- Job: supports the output shaft of a track drive outside a watertight wall and seals it. 600 a year, two per machine.
- Datum: the wall's inner face, z outward. The wall is 4 mm thick, with a 40.3 mm bore and four 5.5 mm holes on a 52 mm circle.
- A gearmotor stands inside the wall. It has M5 threads behind those holes and a spigot of 34.9 mm that reaches to z 2.8. Gearmotor, wall and housing are to be clamped together.
- Two ball bearings, 35 mm outside and 11 mm wide, lie at z 3 to 14 and z 36 to 47. Their outer rings stand still.
- A shaft seal, 22 × 32 × 7 mm, lies outside them.
- The belt pulls the pulley sideways with 600 N at z 83.
- Room: inside the pulley's cup, 112 mm across, whose floor is at z 65.
- Spray and grit outside. Liquid gasket seals the flange to the wall; bonded sealing washers, 9 mm across, lie under the screw heads.

Both bearings share one straight bore of 35.01 mm, cut from the inner end, so they line up by themselves and slide in. The same bore takes the gearmotor's spigot and centres it on the shaft. The outer bearing stops at a shoulder of 28 mm bore; beyond it lies the seal's seat.

The pulley loads the outer bearing with 600 × 74.5 / 33 = 1,355 N. At the flange this bends the 42 mm barrel with 40 N m. Its 3.5 mm wall has a section modulus of 3,770 mm³, so the stress is 11 MPa. Aluminium 6061-T6 is ample, and anodising protects it.

The 40 mm pilot begins at z 0.5. It thus ends inside the wall, and the 64 × 8 mm flange always clamps the sheet rather than the gearmotor's face. Four 5.5 mm holes pass the screws.

At 58 mm the housing ends 7 mm before the pulley's web. It is round throughout, so it is turned from both ends; only the flange holes need a jig.

CAD program (build123d, mm):

```python
"""Bearing housing."""

from math import sqrt
from build123d import *

DOWN = (0, 0, -1)
BASE = (Align.CENTER, Align.CENTER, Align.MIN)
CLEARANCE = {3: 3.4, 4: 4.5, 5: 5.5, 6: 6.6, 10: 11}
LEAD_IN = 0.5
BOX_X = 146
WALL = 4
INNER_X = BOX_X - WALL
BEARINGS = {"6202": (15, 35, 11, 21.4), "6000": (10, 26, 8, 15.1)}  # all 2RS C3, with two lip seals: bore, outside, width, inner ring
SEAT_SLIP = 0.01
MOTOR_PCD = 52
MOTOR_SCREWS = [(i * MOTOR_PCD / sqrt(8), j * MOTOR_PCD / sqrt(8)) for i in (-1, 1) for j in (-1, 1)]
HOUSING_L, HOUSING_PILOT, HOUSING_FLANGE, SEAL = 58, 40, 8, (22, 32, 7)
PILOT_SHORT = 0.5  # the housing's pilot ends inside the wall, so that flange and gearmotor clamp the wall
DRIVE_BEARINGS = (145, 178)
SLEEVE_START = DRIVE_BEARINGS[1] + BEARINGS["6202"][2]
SEAL_X = INNER_X + HOUSING_L - SEAL[2] - LEAD_IN
SEAL_SHOULDER = 28


def outline(points, plane=Plane.XY):
    """A closed outline; a third number rounds that corner."""
    with BuildSketch(plane) as shape:
        Polygon(*[p[:2] for p in points], align=None)
        for x, y, radius in (p for p in points if len(p) > 2):
            fillet(shape.vertices().sort_by_distance((x, y, 0))[0], radius)
    return shape.sketch


def rods(points, along, d, length, mode=Mode.ADD):
    with Locations(*[Plane(origin=p, z_dir=along) for p in points]):
        Cylinder(d / 2, length, align=BASE, mode=mode)


def holes(points, along, d, depth):
    rods(points, along, d, depth, Mode.SUBTRACT)


def turned(outside, inside=(), start=0, lead=LEAD_IN):
    """A body round Z from steps (diameter, where it ends); both ends have lead-in chamfers."""

    def chain(steps, way):
        corners = [(d / 2, z) for (d, end), begin in zip(steps, [start] + [s[1] for s in steps]) for z in (begin, end)]
        (r0, z0), (r1, z1) = corners[0], corners[-1]
        if not lead:
            return corners
        return [(r0 + way * lead, z0), (r0, z0 + lead), *corners[1:-1], (r1, z1 - lead), (r1 + way * lead, z1)]

    bore = chain(inside, 1) if inside else [(0, start), (0, outside[-1][1])]
    revolve(outline(chain(outside, -1) + bore[::-1], Plane.XZ), Axis.Z)


def drilled(at, along, d, depth):
    return {"at": at, "along": along, "d": d, "depth": depth}


def machine(listed):
    """Drilled, reamed and tapped holes; threads are drawn at their major diameter."""
    for hole in listed:
        holes([hole["at"]], hole["along"], hole.get("ream", hole["d"]), hole["depth"])
        if "tap" in hole:
            holes([hole["at"]], hole["along"], hole["tap"], hole["tap_depth"])
        if "countersink" in hole:
            mouth, deep = hole["countersink"] / 2, max(1, (hole["countersink"] - hole["d"]) / 2)
            with Locations(Plane(origin=hole["at"], z_dir=hole["along"])):
                Cone(mouth, mouth - deep, deep, align=BASE, mode=Mode.SUBTRACT)


HOUSING_HOLES = [drilled((x, y, WALL + HOUSING_FLANGE), DOWN, CLEARANCE[5], HOUSING_FLANGE) for x, y in MOTOR_SCREWS]

with BuildPart() as housing:
    bore = [(BEARINGS["6202"][1] + SEAT_SLIP, SLEEVE_START - INNER_X), (SEAL_SHOULDER, SEAL_X - INNER_X), (SEAL[1], HOUSING_L)]
    turned([(HOUSING_PILOT, WALL), (64, WALL + HOUSING_FLANGE), (42, HOUSING_L)], bore, PILOT_SHORT)
    machine(HOUSING_HOLES)

result = housing.part
```
